At the mouth of a server rail's middle member we need a fixed lug that two pawls on the sliding inner member catch from both ends. Origin: the middle member's front edge, mid-height, web's inner face.

- Pawls: locked, their tips stand at x 18 and 28, covering y 10.1 to 15.1 and z 2.9 to 4.9. The inner member's face passes at z 5.0.
- Nose of the inner member: must stop at x 19 on the same lug.
- Ball cage: must stop at x 27.
- Two plastic guides: bodies outside y ±14.9, with feet sunk flush in the web at x 10.5 to 18.5, y ±12 to ±16. The part has to keep the feet down.
- Cage hook: needs x 3 rearward, y −9 to 1.2, free.

The worst blow is 1.4 kN along x. Quantity: 200,000 a year.

One stamping can hold the guides, stop the cage and carry the lug. It is a 1.5 mm plate, 27 mm long and 29.6 mm wide, that lies over the inner 2.8 mm of both guide feet. Its rear edge at x 27 stops the cage, and a slot open to the rear leaves the hook its room.

The lug is a flange, 8 mm long, bent up at x 19 to 27. That leaves 1 mm to each pawl. It stops 0.3 mm short of the inner member's face. A pawl bears on 1.5 × 1.8 mm, so 1.4 kN makes about 520 MPa. I therefore case-harden the S235 and leave the core tough for the bend. Because the blow runs along the lug's 8 mm, bending at its root is only about 200 MPa.

Two 3 mm flush rivets hold the plate. The lug stands 7 mm to one side of them, which raises the worst rivet to about 930 N, or 130 MPa in shear.

The model, in FreeCAD:

```python
"""Lock plate. x counts from 25 mm in front of the middle member's front edge; y from mid-height, z from the web's inner face."""

import FreeCAD as App
import Part
from FreeCAD import Vector
from math import radians, sin

T, INNER_T, R = 1.5, 1.2, 1.2       # members and brackets, inner member, inside radius
PLAY = 0.2
TRACK_R = 1.27
WRAP = 26
LIP = 40
MIDDLE_Z = 3.9
CAGE_ROOM = 0.6
SIN = sin(radians(WRAP))
INNER_ARC, INNER_CORNER = (r + INNER_T / 2 for r in (TRACK_R, R))
LIP_H = (TRACK_R + INNER_T) * sin(radians(LIP))
INNER_BALL_Z = T + CAGE_ROOM + LIP_H                                          # over the middle member's back
TRACK_Z = INNER_T / 2 + INNER_CORNER * (1 + SIN) + INNER_ARC * SIN            # over the inner member's back
SLIDE_T = MIDDLE_Z + INNER_BALL_Z + TRACK_Z
FRONT = 25
RIVET = 3
SINK = 0.6
FIT = 0.1
LOCK_END, LOCK_W, BLOCK_L, LOCK_RIVETS = 52, 29.6, 8, [(31, 7), (47.5, 6.5)]       # the block is the lug that the pawls catch
DETENT_X = 28
DETENT_PAD = (-9, 1)


def outline(t, *corners, r=0.8):
    """A plate from corners (x, y) or (x, y, radius)."""
    points = [Vector(c[0], c[1], 0) for c in corners]
    plate = Part.Face(Part.makePolygon(points + points[:1])).extrude(Vector(0, 0, t))
    for x, y, radius in [(*c, r)[:3] for c in corners]:
        if radius:
            corner = Vector(x, y, t / 2)
            nearest = min(plate.Edges, key=lambda e: e.CenterOfMass.distanceToPoint(corner))
            plate = plate.makeFillet(radius, [nearest])
    return plate


half, block, (low, high) = LOCK_W / 2, LOCK_END - BLOCK_L, DETENT_PAD
edge = half - T - R
top = SLIDE_T - MIDDLE_Z - INNER_T - 0.3 - T

plate = outline(
    T,
    (FRONT, 3.3 - half, 2), (FRONT + 6, -half, 2), (LOCK_END, -half), (LOCK_END, low - PLAY), (DETENT_X - PLAY, low - PLAY),
    (DETENT_X - PLAY, high + 0.6), (LOCK_END, high + 0.6), (LOCK_END, edge, 0), (block, edge, 0), (block, edge - 1),
    (block - 2, edge - 1), (block - 2, half), (FRONT + 6, half, 2), (FRONT, half - 3.3, 2),
)


def bend(radius):
    """The middle of a bend's arc."""
    d = radius * sin(radians(45))
    return Vector(block, edge + d, T + R - d)


# A flange on the plate's edge
p = [
    Vector(block, y, z)
    for y, z in [
        (edge - T, 0), (edge, 0), (half, T + R), (half, top),
        (half - T, top), (half - T, T + R), (edge, T), (edge - T, T),
    ]
]
profile = Part.Wire([
    Part.LineSegment(p[0], p[1]).toShape(),
    Part.Arc(p[1], bend(T + R), p[2]).toShape(),
    Part.LineSegment(p[2], p[3]).toShape(),
    Part.LineSegment(p[3], p[4]).toShape(),
    Part.LineSegment(p[4], p[5]).toShape(),
    Part.Arc(p[5], bend(R), p[6]).toShape(),
    Part.LineSegment(p[6], p[7]).toShape(),
    Part.LineSegment(p[7], p[0]).toShape(),
])
flange = Part.Face(profile).extrude(Vector(BLOCK_L, 0, 0))

result = plate.fuse(flange).removeSplitter()
sink_r = RIVET / 2 + SINK
for x, y in LOCK_RIVETS:
    hole = Part.makeCylinder((RIVET + FIT) / 2, T + 2, Vector(x, y, -1))
    sink = Part.makeCone(0, sink_r, sink_r, Vector(x, y, T - sink_r))
    result = result.cut(hole).cut(sink)

Part.show(result)
```
